- Ties the thin wall of an air shower's side cabinet to the base below or the roof above, so that they can be welded up apart and then bolted together.
- Datum: the wall's inner face, at its horizontal edge, in the middle of the joint.
- Wall: 1 mm stainless sheet, upright. In a post, the room between side walls is 278 mm.
- Base or roof: flat, level with the wall's edge. It takes two M6 bolts, 140 mm apart and 28 mm in from the wall. Washers are 12 mm across.
- Base, cabinet and roof are welded units, so their holes may be out of line by 1 mm.
- Worst load: a 300 N push on an open door, 872 mm from its hinges and held by a closer arm 112 mm from them, drags the roof along the post with 300 x 872 / 112 = 2.3 kN. Let one joint take it all.
- Number needed: 3600 a year.

An angle is the simplest bridge between an upright wall and a flat base. One leg, 30 mm high, is welded to the wall; the other, 42 mm wide, takes the bolts. The weld can spread the pull over 170 mm of 1 mm sheet, where a bolt straight through the wall would load one spot and show outside.

The two bolts have play in their holes, so if the joint slips, one may bear before the other. Let it take the whole 2.3 kN: it bears on the cleat with 2340 / (6 x 2) = 195 MPa, which 2 mm stainless 304 carries.

The holes are 8 mm for M6, so each bolt can shift by 1 mm in any direction to find its nut. The 12 mm washer still covers the hole. The bolt's axis stands 26 mm clear of the upright leg, enough for a socket, and 11 mm of metal is left beyond each hole at the ends.

With one bend and two holes, laser and brake make it cheaply at 3600 a year, without a die.

The model, in CadQuery:

```python
"""Cleat."""

import cadquery as cq

BRACKET_T = 2
CLEAT_L, CLEAT_W, CLEAT_H = 170, 42, 30
CLEAT_PITCH, CLEAT_BOLT_IN = 140, 28
FLOAT_HOLE = 8  # for M6 between weldments

CLEAT_HOLES = [(-CLEAT_PITCH / 2, CLEAT_BOLT_IN), (CLEAT_PITCH / 2, CLEAT_BOLT_IN)]

length = CLEAT_L
holes = CLEAT_HOLES

part = (
    cq.Workplane("YZ", origin=(-length / 2, 0, 0))
    .polyline([
        (0, CLEAT_H),
        (0, 0),
        (CLEAT_W, 0),
        (CLEAT_W, BRACKET_T),
        (BRACKET_T, BRACKET_T),
        (BRACKET_T, CLEAT_H),
    ])
    .close()
    .extrude(length)
)

# inside and outside of the bend
part = part.edges(cq.selectors.NearestToPointSelector((0, BRACKET_T, BRACKET_T))).fillet(BRACKET_T)
part = part.edges(cq.selectors.NearestToPointSelector((0, 0, 0))).fillet(2 * BRACKET_T)

part = part.cut(cq.Workplane("XY").pushPoints(holes).circle(FLOAT_HOLE / 2).extrude(BRACKET_T))

result = part
```
